Cover over the drives in a robot's outer arm; 200 a year. Datum: the elbow's axis and the robot's foot; x toward the tool, in mm.

- Rim: stands at z = 258 in a 2.8 mm wide rebate round the arm, x -61 to 252. The plan has a 61 mm rear radius and a blunt nose.
- Inside: a bracket, level at z = 398.5 from x = 26.55 to 119, then falling rearward at 25°. M3 threads at (112, ±35) on top, and on the slope 61 mm behind the bend, y ±28.
- From the slope's end, a 36 mm wide strip of the bracket runs down to the rim, showing at the back.
- On the bracket: a connection panel, x 40.5 to 113.5, y ±40.5, reached from above. A cable gland, 36 mm across flats, stands square on the slope 38 mm behind the bend. Its bend protector, up to 35 mm thick, leans back over the strip.
- At x = 200 a shaft moves up and down. Its 40 mm collar comes down to z = 346.
- It must lift straight off for service, with the shaft in place.

Every opening can face up or down, so a two-part mould with one upright pull can form the hood. ABS of V0 grade is used, with an even 2.5 mm wall that fits the 2.8 mm rebate. Walls lean by 1° below and 3.5° above so that it leaves the mould.

The roof's inside lies on the bracket, which puts its top at 401 mm. It follows the 25° slope behind, and four M3 screws hold it there.

One window serves panel, gland and strip. It runs on down the back as a 37 mm slot, so the hood lifts past all three. In the slot the mould halves meet on a face that leans 3.5°, because upright faces would rub each time it closed.

Over the shaft the roof drops into a well with its floor at 346 mm. The 41.5 mm hole passes the 40 mm collar. The screw holes are drilled in a jig, since two of them lie on the slope, across the pull.

CAD program (build123d, mm):

```python
"""Hood."""

import functools
import math
from typing import NamedTuple
from build123d import *

CUT = Mode.SUBTRACT
COARSE = {3: 0.5, 4: 0.7, 5: 0.8, 6: 1.0, 8: 1.25}  # ISO 261 pitches
CLEAR = {3: 3.4, 4: 4.5, 5: 5.5, 6: 6.6, 8: 9}  # ISO 273 clearance holes
UP = (0, 0, 1)
DOWN = (0, 0, -1)
HANGING = (Align.CENTER, Align.CENTER, Align.MAX)


def polar(r, angle, x=0, y=0):
    return (x + r * math.cos(math.radians(angle)), y + r * math.sin(math.radians(angle)))


def grid(xs, ys):
    return [(x, y) for x in xs for y in ys]


def both(v):
    return (-v, v)


class Holes(NamedTuple):
    """Like holes that enter the plane `face` at `spots` and run `depth` against its normal."""
    face: Plane
    spots: list
    d: float
    depth: float
    tap: float = 0  # length of thread
    ream: bool = False
    pitch: float = 0  # if not coarse
    sink: float = 0  # diameter of a countersink
    well: tuple = ()  # diameter and depth of a counterbore

    def seats(self, lift=0):
        """Where a screw stands over each hole, `lift` above the face."""
        return [self.face.location * Pos(x, y, lift) for x, y in self.spots]

    def threads(self):
        return [{"male": False, "d": self.d, "pitch": self.pitch or COARSE[self.d], "from": tuple(a.position), "to": tuple(b.position)}
                for a, b in zip(self.seats(), self.seats(-self.tap))]


def top(z):
    return Plane.XY.offset(z)


def drill(*sets):
    for holes in sets:
        with Locations(*holes.seats()):
            Cylinder(holes.d / 2, holes.depth, align=HANGING, mode=CUT)
            if holes.sink:
                Cone(holes.d / 2, holes.sink / 2, (holes.sink - holes.d) / 2, align=HANGING, mode=CUT)
            if holes.well:
                Cylinder(holes.well[0] / 2, holes.well[1], align=HANGING, mode=CUT)


def turned(profile, x=0, mode=Mode.ADD):
    """Revolves an outline of (diameter, z) about the upright axis at x."""
    with BuildSketch(Plane.XZ) as half:
        with BuildLine():
            Polyline([(x + d / 2, z) for d, z in profile], close=True)
        make_face()
    revolve(half.sketch, Axis((x, 0, 0), UP), mode=mode)


def tapered(plan, height, angle=1.5, mode=Mode.ADD):
    """Raises a level sketch (or sinks it, if the height is negative) with draft."""
    with BuildPart() as prism:
        extrude(plan, abs(height), dir=UP if height > 0 else DOWN)
        walls = [f for f in prism.faces() if abs(f.normal_at().Z) < 0.5]
        draft(walls, top(plan.face().center().Z), angle if height > 0 else -angle)
    add(prism.part, mode=mode)


def outline(points, plane=Plane.XY):
    """A sketch through corners (u, v) or (u, v, radius)."""
    with BuildSketch(plane) as sketch:
        with BuildLine():
            Polyline([p[:2] for p in points], close=True)
        make_face()
        for p in points:
            if len(p) > 2:
                fillet(sketch.vertices().sort_by_distance((*p[:2], 0))[0], p[2])
    return sketch.sketch


def corners(part, way, above):
    """The edges above a height at which two faces meet in a ridge (way 1) or a valley (way -1)."""
    sides = {}
    for face in part.faces():
        for edge in face.edges().filter_by(lambda e: (e @ 0.5).Z > above):
            sides.setdefault(edge, []).append(face.normal_at(edge @ 0.5))
    return [edge for edge, normals in sides.items() if way * normals[0].cross(normals[-1]).dot(edge % 0.5) > 0.1]


def mirrored(half):
    """Corners on one side of the x axis, followed by their mirror images."""
    return half + [(p[0], -p[1], *p[2:]) for p in reversed(half)]


def arc_plan(z, rear, corner, side_r, nose_r, inset=0):
    """A plan of tangent arcs: the rear circle (x, r), two nose corners (x, y, r), and the arcs that join them."""
    a, b = Vector(rear[0], 0), Vector(*corner[:2])
    ra, rb, span = side_r - rear[1], side_r - corner[2], (b - a).length
    along, way = (ra ** 2 - rb ** 2 + span ** 2) / (2 * span), (b - a).normalized()
    side = a + way * along + Vector(way.Y, -way.X) * math.sqrt(ra ** 2 - along ** 2)
    nose = Vector(b.X - math.sqrt((nose_r - corner[2]) ** 2 - b.Y ** 2), 0)
    p, q = (side + (c - side).normalized() * (side_r - inset) for c in (a, b))
    s = nose + (b - nose).normalized() * (nose_r - inset)
    p2, q2, s2 = (Vector(v.X, -v.Y) for v in (p, q, s))
    with BuildSketch(top(z)) as plan:
        with BuildLine():
            ThreePointArc(p2, (rear[0] - rear[1] + inset, 0), p)
            for start, end, r in ((p, q, side_r), (q, s, corner[2]), (s, s2, nose_r), (s2, q2, corner[2]), (q2, p2, side_r)):
                RadiusArc(start, end, r - inset)
        make_face()
    return plan.sketch


LINK_2 = 200
SEAM_Z = 258
WELL_Z = 346
HOOD_TOP = 401
ELBOW_R = 61
ARM_PLAN = ((0, ELBOW_R), (226, 25, 23), 1400, 130)
HOOD_WALL, HOOD_EDGE = 2.5, 5
HOOD_FILLET = HOOD_WALL / 2  # in every hollow corner, inside and outside
UPPER_HOOD_Z, UPPER_HOOD_PLAN = 306, ((0, 54), (219, 13, 24), 640, 100)  # the hood above its creases
CREASE, CREASE_BEVEL = [(262, 328), (105, 349), (83, 321), (-70, 339)], 9  # the tops of the two bevelled shoulders, from the nose back
ROOF_ARC = ((260, 310), (195, 366), (128, HOOD_TOP))
RIDGE_X, SLOPE = 26, 25  # where the roof turns down to the rear, and by how much
WINDOW = [(114, 24, 20), (84, 41, 40), (30, 41, 80), (-12, 30, 20), (-24, 18.5, 4), (-70, 18.5)]
POSTS = grid([112], both(35))
BRACKET_TOP = HOOD_TOP - HOOD_WALL
BRACKET_RIDGE = RIDGE_X + HOOD_WALL * math.tan(math.radians(SLOPE / 2))
SLOPE_FACE = Plane((BRACKET_RIDGE, 0, BRACKET_TOP), Vector(1, 0, 0).rotate(Axis.Y, -SLOPE), Vector(UP).rotate(Axis.Y, -SLOPE))
REAR_HOOD_SCREWS = grid([-61], both(28))
WELL_D, WELL_HOLE = 44, 41.5  # the hood lifts off over the quill's collar
WINDOW_DRAFT, SHUT_OFF_X, SHUT_OFF_H, SHUT_OFF_LEAN, SLOT_FLARE = 0.5, -58, 66, 3.5, 20
HOOD_HOLES = (Holes(top(HOOD_TOP), POSTS, CLEAR[3], HOOD_WALL + 1), Holes(SLOPE_FACE.offset(HOOD_WALL), REAR_HOOD_SCREWS, CLEAR[3], HOOD_WALL + 1))


@functools.cache
def hood_form(inset=0):
    """The hood as one solid; with an inset, the room inside it."""
    with BuildPart() as hood:
        tapered(arc_plan(UPPER_HOOD_Z, *UPPER_HOOD_PLAN, inset), 110, 3.5)
        with BuildSketch(Plane.XZ) as roof:
            with BuildLine():
                ThreePointArc(*ROOF_ARC)
                eaves = polar(-120, SLOPE, RIDGE_X, HOOD_TOP)
                Polyline(ROOF_ARC[2], (RIDGE_X, HOOD_TOP), eaves, (eaves[0], SEAM_Z), (ROOF_ARC[0][0], SEAM_Z), ROOF_ARC[0])
            make_face()
            for x, r in ((ROOF_ARC[2][0], 40), (RIDGE_X, 6)):
                fillet(roof.vertices().sort_by_distance((x, HOOD_TOP, 0))[0], r)
            if inset:
                offset(amount=-inset)
        extrude(amount=80, both=True, mode=Mode.INTERSECT)
        fillet([e for e in hood.edges() if e.bounding_box().min.Z > UPPER_HOOD_Z + 5 and e.geom_type != GeomType.LINE], HOOD_EDGE - inset)
        for front, rear in (CREASE[:2], CREASE[2:]):
            drop = inset if front == CREASE[0] else 0.4 * inset  # only the front shoulder has a ledge above its bevel
            with BuildPart() as shoulder:
                tapered(arc_plan(SEAM_Z, *ARM_PLAN, inset), 130, 1)
                split(bisect_by=Plane((front[0], 0, front[1] - drop), z_dir=(rear[1] - front[1], 0, front[0] - rear[0])), keep=Keep.BOTTOM)
                chamfer(shoulder.faces().sort_by(Axis.Z)[-1].edges(), CREASE_BEVEL + 0.4 * inset - drop)
                if front == CREASE[0]:
                    step = [(x + inset, z) for x, z in ((rear[0], HOOD_TOP), *CREASE[1:3], (CREASE[2][0], SEAM_Z))]
                    extrude(outline([*step, (CREASE[-1][0], SEAM_Z), (CREASE[-1][0], HOOD_TOP)], Plane.XZ), 80, both=True, mode=CUT)
                    fillet(corners(shoulder.part, 1, UPPER_HOOD_Z), HOOD_FILLET)
                else:
                    split(bisect_by=Plane.YZ.offset(CREASE[1][0]), keep=Keep.BOTTOM)
        if not inset:
            fillet(corners(hood.part, -1, UPPER_HOOD_Z), HOOD_FILLET)
        wall, floor = LINK_2 + WELL_D / 2 + inset, WELL_Z - inset
        revolve(outline([(LINK_2, floor), (wall, floor, HOOD_FILLET + inset), (wall + 5, HOOD_TOP), (LINK_2, HOOD_TOP)], Plane.XZ), Axis((LINK_2, 0, 0), UP), mode=CUT)
        if inset:
            fillet(corners(hood.part, 1, UPPER_HOOD_Z), HOOD_FILLET)
        else:
            fillet(corners(hood.part, 1, WELL_Z - 1), HOOD_WALL)  # the well's rim, so that its wall stays even
    return hood.part


@functools.cache
def hood_openings():
    """The window for the tool panel, which runs on as a slot down the back, and the hole for the quill."""
    with BuildPart() as openings:
        tapered(outline(mirrored(WINDOW), top(SEAM_Z)), 150, -WINDOW_DRAFT)
        turned([(0, WELL_Z - 5), (WELL_HOLE - 0.3, WELL_Z - 5), (WELL_HOLE, WELL_Z + 1), (0, WELL_Z + 1)], LINK_2)
    return openings.part


@functools.cache
def slot_tongue():
    """In the rear slot the mould parts aslant, from the wall's outside at the rim to its inside under the crease. Inside that line the slot's edges flare, for the core's draft."""
    parting = [(SHUT_OFF_X + rise * math.tan(math.radians(SHUT_OFF_LEAN)), WINDOW[-1][1] + rise * math.tan(math.radians(WINDOW_DRAFT)), SEAM_Z + rise) for rise in (0, SHUT_OFF_H)]
    with BuildPart() as tongue:
        loft([outline(mirrored([polar(8, SLOT_FLARE, x, y), (x, y)]), top(z)) for x, y, z in parting], ruled=True)
    return tongue.part


@functools.cache
def make_hood():
    with BuildPart() as hood:
        add(hood_form())
        add(hood_form(HOOD_WALL), mode=CUT)
        add(hood_openings(), mode=CUT)
        add(slot_tongue(), mode=CUT)
        drill(*HOOD_HOLES)
    return hood.part


result = make_hood()
```
